This part joins a lift-and-turn lever to the cam that holds a cabinet door. Measure from its axis at the door's outer face, z outward, y up, mm.

It turns in a 15 bore from z 9 to −14.3, whose front face is 21.6 across. A spring washer and shim, 1.5 together when fitted, lie behind the bore and must be held there. Dust must not pass the bore.

The lever hinges on a 4 mm hardened pin at y 3, z 17. Its cheeks are 16.6 apart there, with a coil spring 10.8 long between them on the pin. The lever's heel stops on a flat at z 12; the housing leaves a 26 hole for it.

The cam is 5 thick with its front at z −18 and an 8.1 square hole, and takes an M6 flange bolt.

The door pulls the cam rearward with 1,110 N, 40 off the axis. The hand adds 10 N·m of torque. 10,000 a year.

The pull puts 44.4 N·m of bending into a 15 mm shaft, so it is 42CrMo4 steel. At the circlip groove, 14.3 outside and 6 inside, that gives 160 MPa.

Fork, flange and square would be slow to mill, so the blank is metal injection moulded. An 8 mm core from the front and a smaller one from the back keep the walls even for sintering. The journal is then turned to 14.92, together with the grooves for a 12 x 1.5 O-ring and a 15 mm circlip.

The 25 mm flange, 3 thick, carries the door's pull on the bearing's front face. Its top at z 12 stops the lever's heel.

Two ears, 2.4 thick, fit between the lever's cheeks and leave room for the spring. They are reamed 0.03 under the pin, which holds it without another fastener.

The 8 mm square ends 0.3 short of the cam's back, so the M6 bolt clamps the cam and not the spindle's end.

The model, in FreeCAD:

```python
"""Spindle."""

from math import cos, radians, sin, tan
import FreeCAD as App
import Part
from FreeCAD import Vector

DEPTH = 28.4
PIN_Y = 3
PIN_Z = 17
PIN_D = 4
PIN_SEAT = PIN_D - 0.03
CAM_T = 5
CAM_FACE = -18
SQUARE = 8
CLIP_Z = CAM_FACE + 1.2
CLIP_SLOT = 1.1
CLIP_D = 14.3
BEARING_D = 15
BEARING_FRONT = 9
JOURNAL_D, SQUARE_END, THREAD_END = BEARING_D - 0.08, CAM_FACE - CAM_T + 0.3, -12
FLANGE_D, FLANGE_TOP, FORK_IN, FORK_OUT, EAR_R = 25, 12, 5.7, 8.1, 3.9
GROOVE_Z, GROOVE_W, GROOVE_D = 4, 2, 12.5  # for an O-ring 12 x 1.5


def fork():
    """Two drafted ears that carry the pin."""
    arc_start = Vector(0, PIN_Y + EAR_R, PIN_Z)
    arc_end = Vector(
        0, PIN_Y - EAR_R * cos(radians(30)), PIN_Z + EAR_R * sin(radians(30))
    )
    sides = Part.makePolygon([
        arc_end,
        Vector(0, PIN_Y - 7.4, FLANGE_TOP),
        Vector(0, PIN_Y + EAR_R + 0.1, FLANGE_TOP),
        arc_start,
    ])
    arc = Part.Arc(arc_start, Vector(0, PIN_Y, PIN_Z + EAR_R), arc_end).toShape()
    ear = Part.Face(Part.Wire(sides.Edges + [arc])).extrude(Vector(10, 0, 0))

    inset = (DEPTH - FLANGE_TOP) * tan(radians(0.6))
    rib = Part.Face(Part.makePolygon([
        Vector(FORK_IN - 0.1, -10, FLANGE_TOP),
        Vector(FORK_OUT, -10, FLANGE_TOP),
        Vector(FORK_OUT - inset, -10, DEPTH),
        Vector(FORK_IN - 0.1 + inset, -10, DEPTH),
        Vector(FORK_IN - 0.1, -10, FLANGE_TOP),
    ])).extrude(Vector(0, 20, 0))
    ear = ear.common(rib)
    return ear.fuse(ear.mirror(Vector(0, 0, 0), Vector(1, 0, 0)))


def rounded_square(size, radius, z):
    """Wire of a centred square with rounded corners at height z."""
    a = size / 2
    b = a - radius
    m = b + radius * cos(radians(45))
    side = Part.LineSegment(Vector(a, -b, z), Vector(a, b, z)).toShape()
    corner = Part.Arc(Vector(a, b, z), Vector(m, m, z), Vector(b, a, z)).toShape()
    edges = []
    for angle in (0, 90, 180, 270):
        for edge in (side, corner):
            edges.append(edge.rotated(Vector(0, 0, 0), Vector(0, 0, 1), angle))
    return Part.Wire(edges)


# Flange and journal, with the grooves for the O-ring and the clip
r = JOURNAL_D / 2
flange_draft = tan(radians(0.5))
profile = Part.makePolygon([
    Vector(0, 0, CAM_FACE),
    Vector(r - 0.2, 0, CAM_FACE),
    Vector(r, 0, CAM_FACE + 0.2),
    Vector(r, 0, CLIP_Z),
    Vector(CLIP_D / 2, 0, CLIP_Z),
    Vector(CLIP_D / 2, 0, CLIP_Z + CLIP_SLOT),
    Vector(r, 0, CLIP_Z + CLIP_SLOT),
    Vector(r, 0, GROOVE_Z),
    Vector(GROOVE_D / 2, 0, GROOVE_Z),
    Vector(GROOVE_D / 2, 0, GROOVE_Z + GROOVE_W),
    Vector(r, 0, GROOVE_Z + GROOVE_W),
    Vector(r, 0, BEARING_FRONT),
    Vector(FLANGE_D / 2 - 0.3 * flange_draft, 0, BEARING_FRONT),
    Vector(
        FLANGE_D / 2 - (FLANGE_TOP - BEARING_FRONT + 0.3) * flange_draft, 0, FLANGE_TOP
    ),
    Vector(0, 0, FLANGE_TOP),
    Vector(0, 0, CAM_FACE),
])
spindle = Part.Face(profile).revolve(Vector(0, 0, 0), Vector(0, 0, 1), 360)

# Square for the cam
square_inset = (CAM_FACE - SQUARE_END) * tan(radians(0.5))
cam_seat = Part.makeLoft(
    [
        rounded_square(SQUARE, 1, CAM_FACE),
        rounded_square(SQUARE - 2 * square_inset, 1 - square_inset, SQUARE_END),
    ],
    True,
    True,
)
spindle = spindle.fuse(cam_seat).fuse(fork()).removeSplitter()

bore_depth = FLANGE_TOP - THREAD_END
bore = Part.makeCone(
    8 / 2 - bore_depth * tan(radians(0.8)), 8 / 2, bore_depth, Vector(0, 0, THREAD_END)
)
thread = Part.makeCylinder(
    6 / 2, THREAD_END - SQUARE_END, Vector(0, 0, SQUARE_END)
)  # M6
pin_hole = Part.makeCylinder(
    PIN_SEAT / 2, FLANGE_D, Vector(-FLANGE_D / 2, PIN_Y, PIN_Z), Vector(1, 0, 0)
)

result = spindle.cut(bore).cut(thread).cut(pin_hole)
Part.show(result)
```
